A prosthetic hand of 0.7 kg, its weight acting about 100 mm out, plugs into a forearm socket through this ring and must come off or turn while the socket is worn. Taking the socket's end face as Z = 0 and Z toward the elbow, the hand's spigot is 19.95 mm in diameter from Z = -6 to 5, with a groove 17 mm in diameter and 3.1 mm wide centred on Z = -3; the socket offers a 24.3 mm hole 5.5 mm deep and four M3 threads on a 33 mm circle. The hand's neck starts at Z = -6, the ring may be up to 48 mm across, and 20 are made a year for dry indoor use.

The load is about 7 N x 100 mm = 0.7 N m, which a guide 11 mm long takes with about 64 N at each end, little for aluminium. The 20 mm bore therefore runs the spigot's full 11 mm, inside a 24 mm hub that enters the socket and a 42 mm flange that lies on its face.

The ring is turned and bored from 7075 bar, so bore, hub and face are true to each other. Four 3.4 mm holes match the socket's threads. Their 6 mm counterbores are 3.2 mm deep, which hides a 3 mm screw head from the hand's neck and leaves 2.8 mm under it.

Two M3 threads at 90 degrees to each other run in from the rim at Z = -3, between the bolts. Their set screws enter the spigot's groove: slackened, they let the hand turn, and backed out, they let it go.

The model, in build123d:

```python
"""Wrist ring."""

import math
from build123d import *

Z = Vector(0, 0, 1)
CUT = Mode.SUBTRACT
CLEAR = {1.6: 1.8, 2: 2.2, 3: 3.4}
WRIST_D = 42
WRIST_T = 6
WRIST_SPIGOT = (20, 5)
WRIST_PCD = 33
WRIST_HUB_D = 24
WRIST_LOCKS = (0, 90)
WRIST_HEAD_SEAT = (6, 3.2)


def sin(angle):
    return math.sin(math.radians(angle))


def cos(angle):
    return math.cos(math.radians(angle))


SPIGOT_TOP = WRIST_SPIGOT[1]
LOCK_Z = -WRIST_T / 2
WRIST_RING = [(WRIST_SPIGOT[0] / 2, -WRIST_T), (WRIST_D / 2 - 0.5, -WRIST_T), (WRIST_D / 2, 0.5 - WRIST_T), (WRIST_D / 2, 0), (WRIST_HUB_D / 2, 0), (WRIST_HUB_D / 2, SPIGOT_TOP - 0.5),
              (WRIST_HUB_D / 2 - 0.5, SPIGOT_TOP), (WRIST_SPIGOT[0] / 2, SPIGOT_TOP)]
WRIST_BOLTS = [(WRIST_PCD / 2 * cos(a), WRIST_PCD / 2 * sin(a)) for a in (45, 135, 225, 315)]


def facing(at, way):
    """A place at a point, its Z along a direction."""
    return Plane(Vector(at), z_dir=way).location


def rod(d, at, way, length, mode=Mode.ADD):
    with Locations(facing(at, way)):
        Cylinder(d / 2, length, align=(Align.CENTER, Align.CENTER, Align.MIN), mode=mode)


def hole(d, at, way, depth, mouth=0):
    """A hole from a face; mouth is the diameter of its 90 degree countersink."""
    rod(d, at, way, depth, CUT)
    if mouth:
        with Locations(facing(at, way)):
            Cone(mouth / 2, d / 2, (mouth - d) / 2, align=(Align.CENTER, Align.CENTER, Align.MIN), mode=CUT)


def turned(section, axis=Axis.Z):
    with BuildSketch(Plane.XZ) as half:
        Polygon(*(section if axis == Axis.Z else [(a, r) for r, a in reversed(section)]), align=None)
    revolve(half.sketch, axis)


with BuildPart() as piece:
    turned(WRIST_RING)
    for x, y in WRIST_BOLTS:
        hole(CLEAR[3], (x, y, 0), -Z, WRIST_T)
        hole(WRIST_HEAD_SEAT[0], (x, y, -WRIST_T), Z, WRIST_HEAD_SEAT[1])
    for a in WRIST_LOCKS:
        hole(3, (0, 0, LOCK_Z), (cos(a), sin(a), 0), WRIST_D)

result = piece.part
```
